Four sprung catches hold our breaker on a top-hat rail; please design the catch. X is forward from the rail's front face. Y starts at the edge of the lip and runs into the rail, so the lip fills X −1 to 0 from Y 0 on.

The catch slides along Y in a channel 7.3 mm wide; behind X −3.7 the case is open only 3.8 mm wide. The channel's front wall is at X 1.5, and from X 0 forward the case closes it at Y −2.0, which stops the catch on its way out. Behind the spring's seat it is open only from X −3.0 to −1.2, and from there its rear wall slopes forward to X −2.1 at Y −23.6. A coil spring, 2.6 mm in diameter, on the line X 0, stands on the case at Y −11.9 and gives 1.9 N when 8 mm long. To release, a lever's round end at X 0, Y −16.2 moves 2.0 mm towards −Y and must take the catch with it. A rib with its top at Y −20.1, X −0.7 to 0.3, can limit the travel.

The catch must snap on when the breaker is pushed against the rail, stop it from sliding along, and hold a pull of 25 N. Nothing may go behind X −5.5.

The release stroke of 2.0 mm limits the hook: fully out, its nose reaches 1.6 mm past the lip's edge, so it comes free with 0.4 mm to spare.

For snapping on, the nose has a 40° ramp. A narrower beak, 3.4 mm wide, carries the ramp back to X −5, where it starts 1.3 mm outside the lip's edge. Without it the ramp would begin only 0.1 mm clear.

In front of the nose, a sloping throat bears on the lip's rear corner. The spring wedges it there, which stops the breaker from creeping along the rail. Under a hard pull the lip moves on to the nose's flatter face, about 10° off square. There friction has to help the spring, so the 25 N needs a test.

The spring pushes on a ledge at Y −3.9. A slim stem leads down to a toe that the lever presses, and the toe meets the rib after 2.3 mm.

I mould it in glass-filled PBT, 7 mm wide, with the thick head cored from both sides to avoid sinks.

CAD program (build123d, mm):

```python
"""Rail catch, drawn fully out. X is as in the brief; Y is 27.5 more than the brief's, so the lip's edge is at 27.5.
With its throat wedged on the lip's edge, its nose reaches 1.2 behind the lip, in a slot of 1.1 to 1.3; the lead-in has 40 degrees."""

from build123d import *

slope = 0.6
rail_edge, heel = 27.4, -5  # recess 35.2 for the top-hat rail 35 x 7.5 of IEC 60715
catch_w, beak_w, catch_travel, catch_guide, catch_spring_at = 7, 3.4, 2.3, 7.4, (0.05, 15.6)
catch_spring = (0.3, 2.6, 12, 11.5, 8)


def outline(*points, r=0):
    with BuildSketch() as s:
        Polygon(*points, align=None)
        if r:
            fillet(s.vertices(), r)
    return s.sketch


def disc(d, at=(0, 0)):
    with BuildSketch() as s, Locations(at):
        Circle(d / 2)
    return s.sketch


def pad(sketches, z0, z1, mode=Mode.ADD, angle=slope):
    """Extrudes from z0 to z1, narrowing by the mould's draft."""
    start = Plane((0, 0, z0), z_dir=(0, 0, z1 - z0))
    prisms = [Solid.extrude(Pos(0, 0, z0) * f, (0, 0, z1 - z0)) for s in sketches for f in s.faces()]
    add([p.draft(p.faces() - p.faces().filter_by(Plane.XY), start, angle) if angle else p for p in prisms], mode=mode)


def pocket(sketches, z0, z1, angle=slope):
    pad(sketches, z0, z1, Mode.SUBTRACT, angle)


seat, tip, foot = catch_spring_at[1] + catch_spring[-1], rail_edge + 1.7, catch_guide + catch_travel
stem = [(-3.6, seat), (-2.6, 22.6), (-2.6, 14), (-2, 9), (-2, 6.2), (-0.85, 6.2), (-0.85, foot), (0.5, foot), (0.5, 11.28), (-1.05, 11.28),
        (-1.35, 14), (-1.35, seat), (1.35, seat), (1.35, 25.5), (-0.1, 25.5)]
nose = [(-0.1, 27.35), (-0.65, 27.35), (-1.1, 28), (-1.3, tip), (-1.6, tip), (-3.6, rail_edge)]
with BuildPart() as p:
    for side in (-1, 1):
        pad(outline(*stem, *nose), 0, side * catch_w / 2)
        pad(outline(nose[-1], (heel, 26.2), (heel, 25.5), (-3, 25.5), (-3, rail_edge)), 0, side * beak_w / 2)
        pocket(disc(1.5, (-1.85, 25.6)), side * catch_w / 2, side * 0.7)

result = p.part
```
